Each of a drone's four arms shows its two status lamps through a slot in the roof, so 240,000 windows are needed a year. The slot is 23.6 mm long and tapers from 5.7 to 3.9 mm in width at the outside, with rounded corners, and its walls open by 1 degree toward the inside; the roof is 1.2 mm thick and falls 2.4 degrees toward the narrow end. The lamps are on a board 7 to 9 mm below the roof's outside, and the window must spread their light, sit flush and not be pushed out from above.

Two point lamps should read as one bar of light, so the window is milky polycarbonate.

A plug fills the slot with 0.06 mm all round and is cut along the roof's own 2.4 degree slope, so it ends flush. Beneath it a flange stands about 0.8 mm wider on every side and is 1 mm thick. The flange bears on the underside of the roof, sets the height and gives the glue its area. The window goes in from inside. A push from above loads only the glue, so the bond all round the flange matters.

The slot's taper makes the window impossible to fit the wrong way round. The mould parts at the underside of the flange and is gated at its end, where the arm hides the mark.

The part in CadQuery (millimetres):

```python
"""Arm window. X runs outward from the arm's fold axis; heights count from the seam between the arm's halves."""

import math
import cadquery as cq

WALL = 1.2
DRAFT = 1
ARM_TOP = 7.3
ARM_FALL = 2.4
ARM_FALL_FROM = 4
WINDOW = [(12.8, 2.9), (12.8, -2.9), (36.5, -2), (36.5, 2)]


def slope(degrees):
    return math.tan(math.radians(degrees))


outline = (
    cq.Sketch()
    .polygon(WINDOW + WINDOW[:1])
    .vertices("<X")
    .fillet(2.2)
    .reset()
    .vertices(">X")
    .fillet(1.7)
    .reset()
    .wires()
    .val()
)


def prism(z0, z1, inset=0):
    """The window's outline drawn from z0 to z1; it narrows on the way by the draft."""
    return (
        cq.Workplane("XY")
        .add(outline)
        .toPending()
        .offset2D(-inset)
        .extrude(z1 - z0, taper=DRAFT)
        .translate((0, 0, z0))
    )


ARM_ROOF = cq.Plane(
    origin=(ARM_FALL_FROM, 0, ARM_TOP),
    xDir=(1, 0, -slope(ARM_FALL)),
    normal=(slope(ARM_FALL), 0, 1),
)


def layer(thickness):
    """A slab parallel to the arm's roof, upward from the underside of the flange."""
    return cq.Workplane(ARM_ROOF).workplane(offset=-WALL - 1).rect(100, 100).extrude(thickness)


window = prism(3.5, ARM_TOP + 1, inset=0.06).intersect(layer(WALL + 1))
flange = prism(3.5, ARM_TOP + 1, inset=-0.8).intersect(layer(1))

result = window.union(flange)
```
